When no bar runs through the chuck, its central hole has to be shut against coolant and chips. The hole is 20 mm in diameter, and its mouth widens to 21 mm over the first 1.2 mm behind the chuck's face. Jaws pass in front, so nothing may stand above that face. Users must be able to remove the part from the front and refit it many times, without reaching the rear. There is no pressure behind it, and the chuck turns at no more than 72 rpm. 300 a year.

With no pressure to resist, the squeeze of one O-ring is enough to hold the plug. It can then be pushed in and pulled out without disturbing the chuck.

The body is 19.95 mm in diameter and 18 mm long, with a groove for a 2 mm O-ring at half its length. The groove is 1.6 mm deep, so the ring is squeezed by a fifth. The front rim flares to 21 mm and stops in the hole's widened mouth, which leaves the plug flush.

To pull it, the user needs something to hold. An M6 thread, 11.5 mm deep, takes any M6 screw as a handle. It is blind, with about 2.6 mm of metal behind the drill point, so it opens no leak. A countersunk screw fills it in service and keeps chips out. Only the O-ring keeps the plug from turning with this screw, and its grip may be as low as 0.17 N m. So at every refitting the screw goes in last, after the plug, greased and at no more than 0.1 N m. A tighter screw would turn the plug instead of coming undone, and the thread couldn't be reached.

Free-cutting steel suits turning on the bar and parting off; nickel protects it from coolant.

The part in CadQuery (millimetres):

```python
"""Cover plug."""

from math import radians, tan
import cadquery as cq

EDGE = 0.5
LEAD_LONG, LEAD_DEEP = 1.2, 0.5              # lead-in that an O-ring passes
FIT = 0.05
DRILL_POINT = 140
PITCH = {3: 0.5, 4: 0.7, 5: 0.8, 6: 1, 8: 1.25, 10: 1.5}             # ISO coarse threads
SUNK_HEAD = {3: 6, 5: 11.2, 6: 12}                                   # M3 and M6: JIS B 1111; M5: ISO 10642
GLAND = {1.5: (1.2, 2), 1.78: (1.4, 2.4), 2: (1.6, 2.7), 3: (2.5, 4)}   # O-ring cord: depth and width of its groove
THROUGH_D = 20
BUNG_T = 18
BUNG_SEAL_AT = 9
BUNG_M = 6
BUNG_TAP = 11.5


def turned(points):
    """Revolves a closed outline of (radius, height) points about Z."""
    return cq.Workplane("XZ").polyline(points).close().revolve(360, (0, 0, 0), (0, 1, 0))


def groove(face_d, root_d, z, width):
    z0, z1 = z - width / 2, z + width / 2
    return turned([(face_d / 2, z0), (root_d / 2, z0), (root_d / 2, z1), (face_d / 2, z1)])


def shaft_gland(bore_d, cord, z):
    return bore_d, bore_d - 2 * GLAND[cord][0], z, GLAND[cord][1]


def point_of(d):
    return d / 2 / tan(radians(DRILL_POINT / 2))


def core_of(m):
    return round(m - PITCH[m] + 0.01, 1)


def stepped(*steps, mouth):
    """A hole downward from z = 0, as (diameter, depth) for each step; mouth is its chamfer."""
    outline, top = [(0, 0), (steps[0][0] / 2 + mouth, 0)], mouth
    for d, depth in steps:
        outline += [(d / 2, -top), (d / 2, -depth)]
        top = depth
    return turned([*outline, (0, -top - point_of(steps[-1][0]))])


def tapped(m, depth):
    """The steps of a blind tapped hole, drilled three pitches deeper than its thread."""
    return (m, depth), (core_of(m), depth + 3 * PITCH[m])


BUNG_R = (THROUGH_D - FIT) / 2
BUNG_OUTSIDE = [(BUNG_R - EDGE, -BUNG_T), (BUNG_R, EDGE - BUNG_T), (BUNG_R, -LEAD_LONG * (1 + FIT / 2 / LEAD_DEEP)), (THROUGH_D / 2 + LEAD_DEEP, 0)]
BUNG_GLAND = shaft_gland(THROUGH_D, 2, -BUNG_SEAL_AT)

plug = (
    turned([(0, -BUNG_T), *BUNG_OUTSIDE, (0, 0)])
    .cut(groove(*BUNG_GLAND))
    .cut(stepped(*tapped(BUNG_M, BUNG_TAP), mouth=(SUNK_HEAD[BUNG_M] - BUNG_M) / 2))
)

result = plug
```
